In a robot joint, this part passes the reducer's torque to the next link: 107 Nm at peak, 160 Nm in an emergency stop. With the link's face as zero, the link has a 56 mm bore 4 mm deep with a 52 mm opening behind it, eight M4 threads 10.5 mm deep on a 68 mm circle, starting at 22.5°, and a 4 mm dowel 5 mm proud at 34 mm radius and 180°. An O-ring in the link's face, in a groove from 75 to 79 mm across, seals against this part. The reducer's 54 mm output ring sits at 5.5 mm. Eight M5 screws on a 25 mm circle, starting at 0°, come through it and can reach 6 mm below zero; a 4 mm pin hole lies at 21 mm radius and 0°. A 14 mm cable tube is pressed into the centre. The fixed housing surrounds all this with an 82 mm bore, and its reducer parts begin at 8 mm. Dust and splashes must not pass that bore. Make 4,500 a year.

Space is short: the screw heads, a seal and the reducer's threads all have to fit below 8 mm. I turn the flange from 7075, 7 mm thick, because the M5 screws clamp hard into short threads. A 3 mm spigot on the link side lengthens those threads to 8.5 mm and centres the flange in the link.

The M4 heads sink into 8 mm counterbores and end 0.4 mm below the top face, so they pass the fixed reducer parts. Tightened to 3 Nm, the eight screws hold about 153 Nm by friction; the dowel takes the rest of a 160 Nm shock.

A 54 mm recess, 1.5 mm deep, centres the reducer's ring. The rim is 81.6 mm across, 0.2 mm clear of the housing all round, and its groove squeezes a 1.5 mm O-ring to 1.3 mm, light enough to slide.

The model, in build123d:

```python
"""Large output flange."""

from math import hypot
from types import SimpleNamespace as Sizes
from build123d import *

LEAD = 0.5  # lead-in chamfer
EDGE = 0.3  # broken edge
SLIP = 0.03  # clearance of a pilot, off its diameter
CLEAR = {2.5: 2.9, 3: 3.4, 4: 4.5, 5: 5.5, 6: 6.6}
COUNTERBORE = {2.5: 5, 3: 6, 4: 8}
DOWEL_D = 4
DOWEL_DEPTH = 5
DOWEL_SLIP = 4.02
LARGE = Sizes(
    name="Large", r=45, length=110, port_z=61, port_x=54,
    wall=4, seat_wall=4.5, arm_wall=3, elbow_collar=13, flange_channel=(),
    pilot_d=56, ring_r=34, ring_screw=(4, 12), ring_depth=10.5, ring_t=13, face_seal=75, arm_seal=75,  # screw ring of the output
    gear=20, cup_d=50, cup_length=29, teeth_w=7.5, rated=52, peak=107,  # gear set
    spline_d=61, spline_t=4, case_d=62, race_d=54, race_t=8, scallops=(),  # its rings
    boss_t=3, boss_r=12.5, boss_screw=(5, 25), boss_pin=(3, 8), boss_pin_r=14.5, race_pin_r=21,  # flexspline boss
    web_screw=("Web screw", 35), carrier_screw=("Carrier screw", 40), carrier_angles=(15, 75, 105, 165, 195, 255, 285, 345), pin_angle=180,
    stator_d=60, rotor_d=38, rotor_bore=24, stack=17, motor="0.9 Nm, 6 A", bearing="6804", rear_gap=1.5,
    spring_t=0.6, spring_w=3,  # wave washer behind the rear bearing
    brake_d=54, brake="1.2 Nm", brake_screw=(2.5, 16), tube_bearing="6702",
    arm_screws=(27, 18),  # from the middle of the side face, along the joint and across it
    grams=dict(outer=135, inner=170, case=75, spline=115, cup=35, cam=95, core=165, winding=110, rotor=90, brake=190, disc=15, spring=1.3))
SMALL = Sizes(
    name="Small", r=40, length=98, port_z=53, port_x=49,
    wall=3, seat_wall=3, arm_wall=2.5, elbow_collar=9, flange_channel=(40, 71),
    pilot_d=46, ring_r=29, ring_screw=(3, 10), ring_depth=7.5, ring_t=9.5, face_seal=65, arm_seal=72,
    gear=14, cup_d=36, cup_length=23.5, teeth_w=6, rated=10, peak=36,
    spline_d=48, spline_t=3, case_d=46, race_d=36, race_t=3.5, scallops=(22.5, 67.5, 112.5, 202.5, 247.5, 292.5, 337.5),
    boss_t=2.5, boss_r=9.25, boss_screw=(3, 20), boss_pin=(2, 6), boss_pin_r=10.5, race_pin_r=14.5,
    web_screw=("Short web screw", 25), carrier_screw=("Short carrier screw", 35), carrier_angles=(0, 90, 180, 270), pin_angle=157.5,
    stator_d=50, rotor_d=29, rotor_bore=19, stack=8, motor="0.25 Nm, 2 A", bearing="6803", rear_gap=4,
    spring_t=0.4, spring_w=2,
    brake_d=40, brake="0.3 Nm", brake_screw=(2.5, 12), tube_bearing="6701",
    arm_screws=(25, 14),
    grams=dict(outer=70, inner=75, case=40, spline=72, cup=18, cam=40, core=55, winding=65, rotor=30, brake=88, disc=15, spring=0.5))
BEARINGS = {"6804": (20, 23.8, 32, 7), "6803": (17, 19.9, 26, 5), "6702": (15, 17.2, 21, 4), "6701": (12, 14.2, 18, 4)}  # bore, inner ring, outside, width
LIP = 6.7
LIP_T = 7.5
WEB_T = 5
FLANGE_T = 7
PILOT_T = 3
RACE_RECESS = 1.5
SEAL_GAP = 0.2
RACE_TOP = 16
SPLINE_PROUD = 1.5
BOSS_SCREWS = 8
GROOVE_W = 2
SLIDING_GLAND = 1.3
SEAM_SEAL_Z = 3.5
LIP_SEAL_T = 3  # grease seal in the wave generator's nose
PLATE_T = 4.5
PLATE_SPIGOT = 2
PLATE_SHOULDER = 1.5
END_TURN = 3.5
COIL_GAP = 0.5
SPRING_GAP = 1.2
HUB_FLOOR = 1.4
HUB_WALL = 2
CAM_SEAT = 8
TAIL = 10
FLAT = 0.5
BRAKE_T = 14.5
RING_SEAT = 0.5
TRACK_TOP = 4.5
POST_H = 6
RACE_Z = FLANGE_T - RACE_RECESS
for s in (LARGE, SMALL):
    s.room_r, s.seat_r, s.mouth_r = s.r - s.wall, s.r - s.seat_wall, s.r - LIP
    s.seal_r, s.plate_r, s.floor_r = s.seat_r + LEAD, s.mouth_r - 0.4, s.mouth_r - 0.1
    s.web_screw_r = s.r - 10
    s.gear_r, s.gear_top = s.web_screw_r + 3.5, RACE_TOP + s.cup_length
    s.web_top = s.gear_top - SPLINE_PROUD
    s.web_z = s.web_top - WEB_T
    s.case_top = s.web_z - s.spline_t
    s.room_z, s.room_top = s.web_top + 5, s.length - LIP_T - (LIP - s.wall)
    s.journal_d, s.shoulder_d, s.bearing_d, s.bearing_w = BEARINGS[s.bearing]
    s.tube_d, _, s.tube_bearing_d, s.tube_bearing_w = BEARINGS[s.tube_bearing]
    s.front_z = s.gear_top + PLATE_SHOULDER
    s.shaft_z = s.front_z - CAM_SEAT
    s.grease_z = s.shaft_z - 1 - LIP_SEAL_T
    s.carrier_z = s.web_top + PLATE_T
    s.stack_z = s.carrier_z + PLATE_SPIGOT + COIL_GAP + END_TURN
    s.stack_top = s.stack_z + s.stack
    s.rear_z, s.coil_room = s.stack_top + s.rear_gap, s.stack_top + END_TURN + COIL_GAP
    s.brake_z = s.rear_z + s.bearing_w
    s.hub_d, s.hub_top = s.bearing_d + 2 * HUB_WALL, s.brake_z + SPRING_GAP + HUB_FLOOR
    s.brake_top = s.brake_z + BRAKE_T
    s.shaft_top, s.shaft_bore, s.tail_d = s.brake_z + TAIL, s.tube_d + 1, s.journal_d - 1
    s.flats, s.tube_end_d = s.tail_d - 2 * FLAT, s.tube_d - 1
    s.tube_bearing_z, s.tube_top = s.brake_top + RING_SEAT - EDGE - s.tube_bearing_w, s.brake_top + TRACK_TOP + EDGE
    s.board_z = s.brake_top + POST_H
RING_ANGLES = tuple(22.5 + 45 * k for k in range(8))
FROM_TOP = (Align.CENTER, Align.CENTER, Align.MAX)


def circle_of(r, angles, z=0):
    """Places on a bolt circle, each turned to face outward."""
    return [Rot(0, 0, a) * Pos(r, 0, z) for a in angles]


def evenly(count):
    return [360 * k / count for k in range(count)]


def chamfered(corners):
    """An outline from its corners (r, z); a third number chamfers that corner."""
    points = []
    for k, (r, z, *size) in enumerate(corners):
        if not size:
            points.append((r, z))
            continue
        for other in (corners[k - 1], corners[(k + 1) % len(corners)]):
            share = size[0] / hypot(other[0] - r, other[1] - z)
            points.append((r + (other[0] - r) * share, z + (other[1] - z) * share))
    return points


def half_section(corners):
    """The sketch that is revolved about z."""
    with BuildSketch(Plane.XZ) as section:
        with BuildLine():
            Polyline(*chamfered(corners), close=True)
        make_face()
    return section.sketch


def ring_section(bore, outside, z0, z1, *edge):
    return half_section([(bore / 2, z0, *edge), (outside / 2, z0, *edge), (outside / 2, z1, *edge), (bore / 2, z1, *edge)])


def holes(places, d, depth):
    """Plain holes, down from each place."""
    with Locations(*places):
        Cylinder(d / 2, depth, align=FROM_TOP, mode=Mode.SUBTRACT)


def dowel_holes(places, d=DOWEL_D, depth=DOWEL_DEPTH):
    """Blind reamed holes with a lead-in."""
    holes(places, d, depth)
    holes(places, round(d) - 0.2, depth + 0.6)
    with Locations(*places):
        Cone(d / 2, d / 2 + EDGE, EDGE, align=FROM_TOP, mode=Mode.SUBTRACT)


def ring_pin(s):
    return Pos(-s.ring_r, 0, 0)


def output_flange_section(s):
    bore, pilot, rim = s.tube_end_d / 2, (s.pilot_d - SLIP) / 2, s.seal_r - SEAL_GAP
    return [(bore, -PILOT_T, EDGE), (pilot, -PILOT_T, LEAD), (pilot, 0), (rim, 0, EDGE), (rim, FLANGE_T, LEAD),
            (s.race_d / 2, FLANGE_T, EDGE), (s.race_d / 2, RACE_Z), (bore, RACE_Z, EDGE)]


def ring_screw_seat(s):
    return FLANGE_T - s.ring_screw[0] - 0.4


s = LARGE

with BuildPart() as flange:
    revolve(half_section(output_flange_section(s)), Axis.Z)
    revolve(ring_section(2 * (s.seal_r - SLIDING_GLAND), 2 * s.r, SEAM_SEAL_Z - GROOVE_W / 2, SEAM_SEAL_Z + GROOVE_W / 2), Axis.Z, mode=Mode.SUBTRACT)
    screws = circle_of(s.ring_r, RING_ANGLES, FLANGE_T)
    holes(screws, CLEAR[s.ring_screw[0]], FLANGE_T)
    if s.flange_channel:  # one channel for all heads lightens the wrist
        revolve(ring_section(*s.flange_channel, ring_screw_seat(s), FLANGE_T), Axis.Z, mode=Mode.SUBTRACT)
    else:
        holes(screws, COUNTERBORE[s.ring_screw[0]], FLANGE_T - ring_screw_seat(s))
    holes([Pos(0, 0, FLANGE_T) * ring_pin(s)], DOWEL_SLIP, FLANGE_T)
    holes(circle_of(s.boss_r, evenly(BOSS_SCREWS), RACE_Z), s.boss_screw[0], RACE_Z + PILOT_T)
    dowel_holes([Pos(s.race_pin_r, 0, RACE_Z)])

result = flange.part
```
